The user pushes a router sled with two upright handles, one in each hand. 4,000 a year, all alike.

- Each stands on a flat aluminium seat with a 6.6 mm hole. An M6 screw comes up through it and stands 10.3 mm proud at one place and 13.3 mm at the other.
- The seats are 6 and 27 mm above the table. Beside the handles lie clamp levers whose ends are 54 mm above the table when shut; the hand should be no lower than that.
- A push of 200 N may come from any side, as high as the top.
- The screw is tightened from below, and the handle must be held still meanwhile.
- Dry dust, bare hands, no sharp edges. It should look at home on a visible, coloured metal tool.

The grip is 24 mm thick and 79 mm long and ends in a full dome, so nothing presses into the palm. It starts 48 mm above the seat, which puts it at 54 mm even on the lower one. Below it a 16 mm stem saves mass.

The worst bending is low in the stem, around the thread: 200 N x 121 mm over a section modulus of 394 mm³ gives 61 MPa, easy for 6061-T6. The foot widens to a 19 mm collar for a steadier seat, and two flats take a 17 mm spanner.

The M6 thread is 16 mm deep, so the longer screw cannot bottom. I turn the part from drawn bar of the grip's own diameter, mill the flats and anodise it red. Three shallow ring lines, 0.3 mm deep, mark the grip.

The model, in CadQuery:

```python
"""Handle."""

import math

import cadquery as cq

BREAK = 0.5  # chamfer on machined edges
M5, M6, M8 = 5, 6, 8
PITCH = {M5: 0.8, M6: 1.0, M8: 1.25}
THREAD_DEPTH, HANDLE_THREAD, DRILL_OVER = 13, 16, 4  # blind tapped holes
HANDLE_D, HANDLE_H, STEM_D, STEM_H = 24, 127, 16, 48
COLLAR_D, COLLAR_H, COLLAR_FLATS = 19, 2, 17  # for a 17 mm spanner
FLARE_H = 6  # the stem blends into its collar
RING_Z, RING_W, RING_DEPTH = (61, 82, 103), 0.6, 0.3


def tapped(d, depth=THREAD_DEPTH):
    """A blind tapped hole, down from its mouth."""
    core, drilled = (d - PITCH[d]) / 2, depth + DRILL_OVER
    return (
        cq.Workplane("XZ")
        .polyline([(0, 0), (0, -drilled - 0.6 * core), (core, -drilled), (core, -depth), (d / 2, -depth), (d / 2, 0)])
        .close()
        .revolve(360, (0, 0), (0, 1))
    )


grip, stem, collar = HANDLE_D / 2, STEM_D / 2, COLLAR_D / 2
diagonal = grip * math.sqrt(0.5)

handle = (
    cq.Workplane("XZ")
    .moveTo(0, HANDLE_H)
    .threePointArc((diagonal, HANDLE_H - grip + diagonal), (grip, HANDLE_H - grip))
    .lineTo(grip, STEM_H + BREAK)
    .lineTo(grip - BREAK, STEM_H)
    .lineTo(stem, STEM_H)
    .lineTo(stem, FLARE_H)
    .tangentArcPoint((collar, COLLAR_H), relative=False)
    .lineTo(collar, BREAK)
    .lineTo(collar - BREAK, 0)
    .lineTo(0, 0)
    .close()
    .revolve(360, (0, 0), (0, 1))
)

rings = (
    cq.Workplane("XZ")
    .pushPoints([(grip, z) for z in RING_Z])
    .rect(2 * RING_DEPTH, RING_W)
    .revolve(360, (0, 0), (0, 1))
)
flats = (
    cq.Workplane("XY")
    .rarray(1, COLLAR_FLATS + COLLAR_D, 1, 2)
    .rect(COLLAR_D, COLLAR_D)
    .extrude(2 * COLLAR_H)
)
thread = tapped(M6, HANDLE_THREAD).rotate((0, 0, 0), (1, 0, 0), 180)

result = handle.cut(rings).cut(flats).cut(thread)
```
